Between a vacuum pump's stator and the silencer below it lies a plate that closes the stator's gas ports, seats three valves and carries cooling water. Design it. Lengths run rearward from the stator's front face.

- Stator: flat underside with ports 28 mm wide, at 11–19 (exhaust), 23–39, 45–65, 71–98 and 104–180 mm.
- Valves: 22 mm discs on the centre line, at 21.5 (for the exhaust), 59.5 and 89 mm. They close 16 mm ports from below, 6 mm above the silencer's joint, and open 4 mm downward.
- Silencer: its seal runs round 110 × 186 mm, from 4 to 190 mm.
- Six M6 screws pass from silencer to stator, 69 mm each side of the centre, at 9, 87.5 and 189 mm.
- Water: 1 L/min at up to 7 bar, through R1/8 elbows in the left edge at 40.5 and 160 mm.
- Feet of the end plates stand at 0 and 198 mm.
- 1,500 a year.

Gas and water pass side by side in this plate, and the exhaust's way sets its thickness: 6 mm of valve room, 3 mm of seat, 4 mm of passage and 3 mm of roof make 16 mm. It is milled from 6061, which carries heat well to the water. At 197 mm long it clears each foot by 0.5 mm.

One groove for a 2 mm cord surrounds all the stator's ports. Each valve has a room 26 mm wide and 6 mm deep, which leaves 2 mm round its disc.

The exhaust valve lies partly under the next stage's port. Its round port therefore stops 3 mm below the top face, and a slot leads up from it to the exhaust port alone.

The waterways are 7 mm holes at half thickness, widened to 8.8 mm toward their mouths. One crosses between two valve rooms, with 2.8 mm of wall on either side; the other crosses near the rear. A third hole, 45 mm right of the centre and outside the cord, joins them. It is drilled from the front end, and its plug sits in a counterbore, clear of the foot.

CAD program (CadQuery, mm):

```python
"""Cooling plate. Closes the lower transfer ports, seats the poppets and is the silencer's lid; z = 0 lies on the silencer."""

import math
import cadquery as cq

STAGE_W = (5, 8, 12, 19, 56)  # exhaust stage first; the inlet stage sweeps 0.34 L a turn, and the next one sets the torque of a pump-down
WALL_W = (15, 14, 14, 14, 41)  # the wall in front of each stage; the last holds the overflow valve
STAGES = [(sum(STAGE_W[:k]) + sum(WALL_W[:k + 1]), sum(STAGE_W[:k + 1]) + sum(WALL_W[:k + 1])) for k in range(len(STAGE_W))]
STATOR_L = STAGES[-1][1]
DUCT_X = 14
EXHAUST_PORT = (-DUCT_X, DUCT_X, STAGES[0][1] - 9, STAGES[0][1] - 1)
END_FLANGE = 18
RIB_Y = (87.5, 157.5)
GROOVES = {2: (2.7, 1.5), 2.5: (3.3, 1.9), 3: (4, 2.3)}  # cord: width and depth
COOLER_X, COOLER_T, COOLER_R, GALLERY_D, GALLERY_X = 82, 16, 4, 7, 45
LOWER_GALLERY_Y = (40.5, 160)
FOOT_GAP, PLUG_RECESS = 0.5, (12, 3)  # cooling plate and silencer clear each end plate's feet, and the plate's plug lies in a counterbore
UNDER_SPAN = (FOOT_GAP, STATOR_L - FOOT_GAP)
LOWER_SEAL = (-21, 21, 5, 187)
PIPE_D, PIPE_PITCH, PIPE_DEPTH = 9.728, 0.907, 9.5  # G1/8 and R1/8
FOOT_SCREW_X = 69
SILENCER_SCREWS = [(x, y) for x in (-FOOT_SCREW_X, FOOT_SCREW_X) for y in (END_FLANGE / 2, RIB_Y[0], STATOR_L - END_FLANGE / 2)]
POPPET_Y = (21.5, 89, 59.5)  # exhaust check valve, and relief valves after the second and third stages
POPPET_SEAT = 6
POPPET_PORT = 16
POPPET_D = 22
X, Y = (1, 0, 0), (0, 1, 0)
CLEAR = {3: 3.4, 4: 4.5, 5: 5.5, 6: 6.6, 8: 9}
DRILL_POINT, JIG_POINT = (math.tan(math.radians(90 - angle / 2)) for angle in (140, 118))


def block(sizes, z0, z1, r):
    """An upright block over (x0, x1, y0, y1) with rounded corners."""
    x0, x1, y0, y1 = sizes
    return (
        cq.Workplane("XY", origin=((x0 + x1) / 2, (y0 + y1) / 2, z0))
        .box(x1 - x0, y1 - y0, z1 - z0, centered=(True, True, False))
        .edges("|Z")
        .fillet(r)
    )


def grown(sizes, by):
    u0, u1, v0, v1 = sizes
    return u0 - by, u1 + by, v0 - by, v1 + by


LOOP_R = 7  # corners of the O-rings that lie in a rectangle


def loop_groove(sizes, face):
    """Groove for a 2 mm cord round a rectangle, sunk from a top face."""
    wide, deep = GROOVES[2]
    outer = block(grown(sizes, wide / 2), face - deep, face, LOOP_R + wide / 2)
    inner = block(grown(sizes, -wide / 2), face - deep, face, LOOP_R - wide / 2)
    return outer.cut(inner)


VALVE_ROOM_D = POPPET_D + 4
EXHAUST_STEP = 3
LOWER_PLUG_Y = FOOT_GAP + PLUG_RECESS[1]


def plate_galleries(ports, front):
    """Mouth, way, depth and core hole's depth of two drillings from the left edge, and of the one from the front that joins them."""
    past, short_of_seal = GALLERY_D / 2 + 1, COOLER_X + LOWER_SEAL[0] - 7
    long = ports[1] + past - front
    return [*(((-COOLER_X, y, COOLER_T / 2), X, COOLER_X + GALLERY_X + past, short_of_seal) for y in ports), ((GALLERY_X, front, COOLER_T / 2), Y, long, long // 2)]


def stepped_gallery(mouth, way, depth, core):
    """The mouth's core hole runs on for part of the drilling."""
    thread_r, core_r, r = PIPE_D / 2, round(PIPE_D - PIPE_PITCH, 1) / 2, GALLERY_D / 2
    return (
        cq.Workplane(cq.Plane(origin=mouth, xDir=way, normal=(0, 0, 1)))
        .polyline([
            (0, 0),
            (0, thread_r),
            (PIPE_DEPTH, thread_r),
            (PIPE_DEPTH, core_r),
            (core, core_r),
            (core + (core_r - r) * DRILL_POINT, r),
            (depth, r),
            (depth + r * JIG_POINT, 0),
        ])
        .close()
        .revolve(360, (0, 0, 0), (1, 0, 0))
    )


bottom = cq.Workplane("XY")
top = cq.Workplane("XY", origin=(0, 0, COOLER_T))
port_x0, port_x1, port_y0, port_y1 = EXHAUST_PORT

plate = (
    block((-COOLER_X, COOLER_X, *UNDER_SPAN), 0, COOLER_T, COOLER_R)
    .cut(loop_groove(LOWER_SEAL, COOLER_T))
    .copyWorkplane(bottom)
    .pushPoints([(0, y) for y in POPPET_Y[1:]])
    .circle(POPPET_PORT / 2)
    .cutThruAll()
    .copyWorkplane(bottom)
    .pushPoints(SILENCER_SCREWS)
    .circle(CLEAR[6] / 2)
    .cutThruAll()
    .copyWorkplane(bottom)
    .center(0, POPPET_Y[0])
    .circle(POPPET_PORT / 2)
    .cutBlind(COOLER_T - EXHAUST_STEP)
    .copyWorkplane(top)
    .center((port_x0 + port_x1) / 2, (port_y0 + port_y1) / 2)
    .slot2D(port_x1 - port_x0, port_y1 - port_y0)
    .cutBlind(POPPET_SEAT + EXHAUST_STEP - COOLER_T)
    .copyWorkplane(bottom)
    .pushPoints([(0, y) for y in POPPET_Y])
    .circle(VALVE_ROOM_D / 2)
    .cutBlind(POPPET_SEAT)
)

plug_recess = (
    cq.Workplane("XZ", origin=(GALLERY_X, 0, COOLER_T / 2))
    .circle(PLUG_RECESS[0] / 2)
    .extrude(-LOWER_PLUG_Y)
)
plate = plate.cut(plug_recess)

for gallery in plate_galleries(LOWER_GALLERY_Y, LOWER_PLUG_Y):
    plate = plate.cut(stepped_gallery(*gallery))

result = plate
```
